An upright in-line heater warms dilute HF and HCl to 60 °C at up to 0.45 MPa. This part closes its lower end, lets liquid in, and fixes the heater to a wall. Heights run from its underside, x and y from the heater's axis.

- Shell above: PVDF pipe, 63 mm outside, 53 mm bore, joined leak-tight for good.
- Wall: face at x = -40. Two M6 screws at y = ±32, height 28, project 15 mm from it.
- Inlet elbow: 3/8 NPT, thread 9 mm long, from the +y side at height 28.
- From below: drain fitting, 1/8 NPT, at x = 17, and pressure sensor, 1/4 NPT with 8 mm of thread, at x = -17.
- The heater must drain almost empty.
- No metal may touch the liquid.
- 80 a year.

Three pipe threads, two screws and a pipe joint meet here at right angles, which suits a block milled on several sides. PVDF stands the acids at 60 °C and welds to the PVDF shell. The block is 80 x 80 x 60 mm, so one side lies flat on the wall at x = -40.

The shell enters a socket 15 mm deep and is welded in. It locates the pipe before welding, and the weld takes the end thrust. Liquid can creep up the socket to the weld, so 0.45 MPa acts on 63 mm: about 1.4 kN. Below it the chamber keeps the 53 mm bore, so there is no step to hold liquid.

The chamber's floor is flat and 16 mm thick, twice the sensor's 8 mm of thread. Both lower ports open straight through it, so the drain empties the chamber down to its floor. The sensor fills only the lower half of its port, and about 1 mL of acid stays in the 8 mm above it. That still counts as almost empty, but the heater must be flushed with water before the sensor is unscrewed. The side wall at the inlet is 13.5 mm thick and takes the elbow's 9 mm thread. The M6 holes are 19 mm deep, 4 mm more than the screws use, and end in solid material beside the bore.

The part in CadQuery (millimetres):

```python
"""Heater foot."""

import cadquery as cq

NPT = {"1/8": (10.3, 0.94), "1/4": (13.7, 1.41), "3/8": (17.1, 1.41), "1/2": (21.3, 1.81), "3/4": (26.7, 1.81)}
HEATER_BLOCK = 80
HEATER_BLOCK_H = 60
HEATER_BLOCK_R = 2
HEATER_SHELL_D = 63
HEATER_BORE = 53
HEATER_SOCKET = 15
HEATER_PORT, HEATER_SCREW, HEATER_SCREW_HOLE, HEATER_END = 28, 32, 19, 16
HEATER_DRAIN = (17, 0)
HEATER_GAUGE = (-17, 0)


def heater_block():
    block = (
        cq.Workplane("XY")
        .rect(HEATER_BLOCK, HEATER_BLOCK)
        .extrude(HEATER_BLOCK_H)
        .edges("|Z")
        .fillet(HEATER_BLOCK_R)
    )
    socket = (
        cq.Workplane("XY", origin=(0, 0, HEATER_BLOCK_H))
        .circle((HEATER_SHELL_D + 0.1) / 2)
        .extrude(-HEATER_SOCKET)
    )
    bore = cq.Workplane("XY", origin=(0, 0, HEATER_END)).circle(HEATER_BORE / 2).extrude(HEATER_BLOCK_H)
    port = cq.Workplane("XZ", origin=(0, 0, HEATER_PORT)).circle(NPT["3/8"][0] / 2).extrude(-HEATER_BLOCK)
    screws = (
        cq.Workplane("YZ", origin=(-HEATER_BLOCK / 2, 0, HEATER_PORT))
        .pushPoints([(-HEATER_SCREW, 0), (HEATER_SCREW, 0)])
        .circle(6 / 2)
        .extrude(HEATER_SCREW_HOLE)
    )
    return block.cut(socket).cut(bore).cut(port).cut(screws)


drain = cq.Workplane("XY").center(*HEATER_DRAIN).circle(NPT["1/8"][0] / 2).extrude(HEATER_END)
gauge = cq.Workplane("XY").center(*HEATER_GAUGE).circle(NPT["1/4"][0] / 2).extrude(HEATER_END)

result = heater_block().cut(drain).cut(gauge)
```
